Conduit fittings with a 1 inch NPT male thread must join a nylon gland nut, watertight, on 10,000 connectors a year. A taper thread would wedge the nylon open, so the joint needs a part of its own.

From the nut's rear face, z = 0 and outward positive: the nut is an octagon, 65 mm across flats and 68.5 across corners, with a 37 hole and a flat sealing face from there to 53 diameter. Two 3.5x19 pan screws, with lock washers 0.8 thick, go into it on a 59 pitch across two corners and need at least 9 mm of full thread. Use an O-ring of 41 bore and 2 cord. The thread's root is 33.2 at the outer mouth, tapering 1:16.

The conduit pulls with 670 N for a minute. On other jobs a 28 cord runs through it and mustn't be cut. Rain and knocks are normal.

A wedging thread calls for metal, which a metal conduit then bonds. At this volume I die-cast the part in A380 and machine only the thread.

The plate follows the nut's octagon and is 6 mm thick. Under head and washer that leaves 19 - 6.8 = 12.2 mm of screw in the nut, tip included. A boss adds 6.5 mm, so the bore is 12.5 mm long, which leaves about four full turns of thread between its countersinks, with at least 5 mm of wall round its mouth. Both ends of the bore are countersunk, to start the fitting and to spare a cord's sheath.

Each screw takes 335 N, 7 mm outside the boss. Over the O-ring's groove the plate is 4.5 mm thick; a strip 20 mm wide there sees 335 × 7 / 67.5 = 35 MPa, far below yield.

The groove is 1.5 mm deep, a 25% squeeze, and 41.6 mm inside at its floor, so the O-ring stays on when the joint is opened. Walls without draft would drag in the die, so the inner wall leans 4° and the outer one 8°. The groove has a 2.6 mm floor and widens toward the nut; at the face it is still 41.4 mm inside, which holds the O-ring. Shallow pockets in the mating face keep the casting even.

The part in build123d (millimetres):

```python
"""Conduit adapter. Its face on the nut is z = 0, and its boss points along +Z. A 3/4 in fitting takes a stock reducing bush."""

from math import atan, degrees, radians, tan
from build123d import *

DRAFT = 0.5
WALL = 3
GROOVE_W = 2.6
GROOVE_H = 1.5
ADAPTER_SEAL_D = 41
STRETCH = 0.6
THREAD_D = 48
NUT_FLATS = 65
NUT_CORNERS = 68.5
ADAPTER_T = 6
BOSS_R = 22.5
BOSS_L = 6.5
ADAPTER_PITCH = 59
CONDUIT_D = 33.2
CONDUIT_TAPER = 1 / 16


def revolved(*outline, span=(0, 360)):
    """An outline of (r, z) turned about Z."""
    with BuildPart() as body:
        with BuildSketch(Plane.XZ.rotated((0, 0, span[0]))):
            Polygon(*outline, align=None)
        revolve(axis=Axis.Z, revolution_arc=span[1] - span[0])
    return body.part


def post(r, root, tip, draft=DRAFT, rounded=0):
    """A round post, or the core of a hole, that narrows from its root; its tip may be rounded."""
    with BuildPart() as body:
        add(revolved((0, root), (r, root), (r - abs(tip - root) * tan(radians(draft)), tip), (0, tip)))
        if rounded:
            fillet(body.edges().sort_by(Axis.Z)[-1 if tip > root else 0], rounded)
    return body.part


def bar(width, height, root, tip, corner=0, draft=DRAFT):
    """A rectangular post that narrows from its root."""
    with BuildPart() as body:
        with BuildSketch(Plane.XY.offset(root)):
            RectangleRounded(width, height, corner) if corner else Rectangle(width, height)
        extrude(amount=abs(tip - root), taper=draft)
        if tip < root:
            mirror(about=Plane.XY.offset(root), mode=Mode.REPLACE)
    return body.part


def seal_groove(seal_d, z0, z1):
    """An O-ring's groove, open at z0; its walls lean so that it leaves the die."""
    seat = (seal_d + STRETCH) / 2
    inner, outer = (z1 - z0) * tan(radians(4)), (z1 - z0) * tan(radians(8))
    return revolved((seat - inner, z0), (seat + GROOVE_W + outer, z0), (seat + GROOVE_W, z1), (seat, z1))


def octagon(length, draft, bevel):
    """The outline of nut and adapter, with blunted corners on the axes and a bevel at the far end."""
    with BuildPart() as body:
        with BuildSketch():
            RegularPolygon(NUT_FLATS / 2, 8, major_radius=False)
            RegularPolygon(NUT_CORNERS / 2, 8, major_radius=False, rotation=22.5, mode=Mode.INTERSECT)
        extrude(amount=length, taper=draft)
        chamfer(body.edges().group_by(Axis.Z)[-1], bevel)
    return body.part


def octagon_coring(depth, draft):
    # Pockets in the faces where nut and adapter meet, between the bosses of the screws
    with BuildPart() as coring:
        with BuildSketch():
            RegularPolygon(NUT_FLATS / 2 - 2.4, 8, major_radius=False)
        extrude(amount=depth, taper=draft)
        add(post(THREAD_D / 2 + WALL, depth, 0, draft), mode=Mode.SUBTRACT)
        with GridLocations(ADAPTER_PITCH, 0, 2, 1):
            add(bar(12, 8, depth, 0, draft=draft), mode=Mode.SUBTRACT)
        fillet(coring.edges().group_by(Axis.Z)[-1], 0.6)
    return coring.part


def thread_lead_in(z, inward):
    # A cast countersink to the root of the conduit thread
    return post(CONDUIT_D / 2 + 0.2, z, z + inward * WALL, draft=45)


# Drawn at the thread's root; the casting is left smaller here and bored to a straight 30.4, the thread's crests
bore = CONDUIT_D
bore_draft = degrees(atan(CONDUIT_TAPER / 2))

mouth = ADAPTER_T + BOSS_L
with BuildPart() as adapter:
    add(octagon(ADAPTER_T, 2, 0.3))
    add(post(BOSS_R, ADAPTER_T, mouth, draft=2))
    fillet(adapter.edges().filter_by(GeomType.CIRCLE), 0.5)
    add(octagon_coring(2.5, 6), mode=Mode.SUBTRACT)
    add(seal_groove(ADAPTER_SEAL_D, 0, GROOVE_H), mode=Mode.SUBTRACT)
    add(post(bore / 2, mouth, 0, bore_draft), mode=Mode.SUBTRACT)
    add([thread_lead_in(mouth, -1), thread_lead_in(0, 1)], mode=Mode.SUBTRACT)
    with GridLocations(ADAPTER_PITCH, 0, 2, 1):
        add(post(2.3, 0, ADAPTER_T, draft=3.5), mode=Mode.SUBTRACT)

result = adapter.part
```
